Please design the bar that ties two roller blocks together and carries the rail for a hand-drawn knife. All heights are from the rail's middle, and sideways sizes from the bar's middle.

The rail is 15 mm wide and 370 long, with nine M3 screws at 40 mm pitch. Its seat lies 12 mm in front of the blocks' faces. The blocks span 164 to 189 mm on each side, from 4.5 mm below the rail's middle to 50 mm below. The knife's slider reaches 16 mm above and below, runs 4 mm off the seat, and travels out to 180 mm each way.

Knife stops stand on a ledge 17.5 mm up, with M3 screws 154 and 164 mm out and 5 mm behind the seat. Guards fix to faces 189 mm out, with M4 screws 10.5 mm above and below, 6 mm behind the seat. The hand pulls or presses with about 10 N. 60 a year.

Everything hangs on two parallel faces 12 mm apart, so the bar is one flat 6061 piece, 378 x 50 x 12 mm, milled and anodised. Its top edge is the ledge for the knife stops and its ends take the guards, all with blind threads 8 mm deep. The rail's M3 threads go right through.

Two M4 screws enter each block, 172 mm out and 14.5 and 26.5 mm below the rail. The slider passes over the upper ones with only 4 mm of room, so the heads sink 4.4 mm into counterbores. The lower edge, 32.5 mm down, leaves metal around the lower pair.

Stiffness is ample: 10 N at the middle, pressed flatwise, bends it 10 × 344³ / (48 × 69,000 × 7,200) = 0.02 mm.

The part in OpenSCAD (millimetres):

```openscad
// Cross bar, lying on its back: x is sideways from the bar's middle, y is height from the rail's middle,
// and z runs from the blocks' faces at 0 to the rail's seat at 12.

$fn = 96;

PITCH = [[2, 0.4], [3, 0.5], [4, 0.7], [5, 0.8], [6, 1], [8, 1.25], [10, 1.5]];
TAP_DRILL = [[3, 2.5], [4, 3.3], [5, 4.2], [6, 5], [8, 6.8], [10, 8.5]];
CLEAR = [[2, 2.4], [3, 3.4], [4, 4.5], [5, 5.5], [6, 6.6]];
SINK = [[3, 6], [4, 7.5], [5, 9.5]];
RUN_OUT = 3;  // pitches of drilled hole under a blind thread

// miniature 15 profile rail
CROSS_PITCH = 40;
CROSS_COUNT = 9;
CROSS_SCREW = 3;

INSIDE = 189;
BAR_T = 12;
BAR_H = 50;
BAR_TOP = 17.5;
BAR_TAP = 8;
BAR_SCREW_Y = 172;
BAR_SCREW_ZS = [-14.5, -26.5];
BAR_SINK = 4.4;
STOP_Y = 184;
STOP_W = 10;
STOP_HOLES = [for (y = [20, 30]) [STOP_W / 2, y]];
GUARD_SPAN = 21;
SIDES = [-1, 1];
BAR_HOLES = [for (s = SIDES, z = BAR_SCREW_ZS) [s * BAR_SCREW_Y, z]];
CROSS_HOLES = [for (i = [0 : CROSS_COUNT - 1]) [(i - floor(CROSS_COUNT / 2)) * CROSS_PITCH, 0]];
STOP_TAPS = [for (s = SIDES, p = STOP_HOLES) [s * (STOP_Y - p[1]), BAR_TOP, BAR_T - p[0]]];
EPS = 0.01;

function guard_taps(end) = [for (e = SIDES) [end * INSIDE, e * GUARD_SPAN / 2, BAR_T / 2]];

// Holes go down from the origin.
module blind(d, depth) {
    translate([0, 0, -depth])
        cylinder(d = d, h = depth + EPS);
}

module tapped(m, depth) {
    blind(m, depth);
    blind(lookup(m, TAP_DRILL), depth + RUN_OUT * lookup(m, PITCH));
}

module sunk(m, depth) {
    blind(lookup(m, CLEAR), BAR_T + EPS);
    blind(lookup(m, SINK), depth);
}

module bar() {
    difference() {
        translate([-INSIDE, BAR_TOP - BAR_H, 0])
            cube([2 * INSIDE, BAR_H, BAR_T]);

        for (p = CROSS_HOLES)
            translate([p[0], p[1], BAR_T])
                blind(CROSS_SCREW, BAR_T + EPS);

        for (p = BAR_HOLES)
            translate([p[0], p[1], BAR_T])
                sunk(4, BAR_SINK);

        for (p = STOP_TAPS)
            translate(p)
                rotate([-90, 0, 0])
                    tapped(3, BAR_TAP);

        for (end = SIDES, p = guard_taps(end))
            translate(p)
                rotate([0, end * 90, 0])
                    tapped(4, BAR_TAP);
    }
}

bar();
```
